A small gearmotor turns a prosthetic wrist through this pinion. Measure from the rear face of the ball bearing at its motor end, 6 × 10 × 3 mm. The motor's shaft, 3 mm with a flat 0.5 deep, reaches 4.3 in from that face; its gearbox should not carry the tooth force. A plain bush, 3 bore and 3 long, starts at 9.5. Between them lies a ring gear of 69 teeth, module 0.5, whose teeth run from 4.5 to 9.5 and whose axis is 13 mm away. Torque reaches 0.63 N m at the current limit, at 57 rpm. The place is greased but not sealed. The clinic orders one a year.

Centre distance fixes the teeth: 69 − 2 × 13 / 0.5 = 17. At the limit the tooth force is 0.63 / 0.00425 = 148 N. On a 3 mm motor shaft that would load the gearbox sideways, so the pinion runs on journals of its own at both ends and the motor only turns it.

The motor end is 6 mm for the ball bearing, with a D-shaped hole 4.5 deep that leaves 1.5 mm of wall. A 7 mm step, 0.3 long, bears on the inner ring alone. The teeth run from 3.3 to 9.3. The far journal is 2.96 mm: the bush carries about 90 N, and bending at the journal's root is 90 × 1.5 / 2.55 = 53 MPa.

The teeth see about 148 / (4.8 × 0.5 × 0.30) = 206 MPa and meet far more often than the ring's. I therefore hob them in 42CrMo4 and harden them, then grind the journals. The far journal is smaller than the tooth roots, so the hob runs out over it.

CAD program (CadQuery, mm):

```python
"""Wrist pinion."""

import math
import cadquery as cq

LEAD = 0.3
SLIP = 0.04
DRILL_POINT, SHAFT_FLAT = 0.3, 0.5
BACKLASH = 0.12
BEARINGS = {"MR106": (6, 10, 3)}
WRIST_MODULE = 0.5
WRIST_PINION_TEETH = 17
PINION_BUSH = (3, 4.5, 3)
TURN_MOTOR = dict(shaft=3)
WRIST_PINION = WRIST_MODULE, WRIST_PINION_TEETH, (3.3, 9.3), TURN_MOTOR["shaft"], 4.5


def polar(r, angle):
    return r * math.cos(math.radians(angle)), r * math.sin(math.radians(angle))


def spaced(count, start=0):
    return [start + 360 * k / count for k in range(count)]


def flatted(d):
    """The section of a motor's shaft, with its flat toward +x."""
    r, flat = d / 2, d / 2 - SHAFT_FLAT
    half = math.sqrt(r * r - flat * flat)
    return cq.Workplane("XY").moveTo(flat, half).threePointArc((-r, 0), (flat, -half)).close()


def half_tooth(module, count, r, backlash=BACKLASH):
    """Half the angle that a 20 degree involute tooth fills at a radius."""
    pitch, angle = module * count / 2, math.radians(20)
    roll = math.acos(min(pitch * math.cos(angle) / r, 1))
    return math.degrees((math.pi / 2 - backlash) / count + math.tan(angle) - angle - math.tan(roll) + roll)


def involute(module, count, z):
    """The outline of a gear at a height, with a tooth on +x."""
    pitch = module * count / 2
    base, root, tip = pitch * math.cos(math.radians(20)), pitch - 1.25 * module, pitch + module
    outline = cq.Workplane("XY", origin=(0, 0, z))
    for k, a in enumerate(spaced(count)):
        up, down = (
            [polar(r, a + way * half_tooth(module, count, r)) for r in (root, max(base, root), pitch, tip)]
            for way in (-1, 1)
        )
        outline = outline.lineTo(*up[0]) if k else outline.moveTo(*up[0])
        outline = (
            outline.lineTo(*up[1])
            .threePointArc(up[2], up[3])
            .lineTo(*down[3])
            .threePointArc(down[2], down[1])
            .lineTo(*down[0])
        )
    return outline.close()


def make_pinion(blank, module, count, teeth, shaft, depth):
    """Adds teeth between two heights of a turned blank, and cuts the hole for its motor's shaft from z = 0."""
    low, high = teeth
    drill = shaft - SHAFT_FLAT - 0.1
    hole = (
        cq.Workplane("XZ", origin=(-SHAFT_FLAT / 2, 0, 0))
        .polyline([(0, 0), (drill / 2, 0), (drill / 2, depth + 2), (0, depth + 2 + DRILL_POINT * drill)])
        .close()
        .revolve(360, (0, 0), (0, 1))
    )
    return (
        blank.union(involute(module, count, low).extrude(high - low))
        .cut(hole)
        .cut(flatted(shaft).extrude(depth))
    )


def wrist_pinion_blank():
    """It runs on journals of its own, in a ball bearing and a bush: the motor's shaft only turns it."""
    (hub, _, width), (low, high), journal = BEARINGS["MR106"], WRIST_PINION[2], PINION_BUSH[0] - SLIP
    top = high + PINION_BUSH[2]
    return (
        cq.Workplane("XZ")
        .polyline([
            (0, 0),
            (hub / 2 - LEAD, 0),
            (hub / 2, LEAD),
            (hub / 2, width),
            ((hub + 1) / 2, width),
            ((hub + 1) / 2, low),
            (journal / 2, low),
            (journal / 2, top - LEAD),
            (journal / 2 - LEAD, top),
            (0, top),
        ])
        .close()
        .revolve(360, (0, 0), (0, 1))
    )


result = make_pinion(wrist_pinion_blank(), *WRIST_PINION)
```
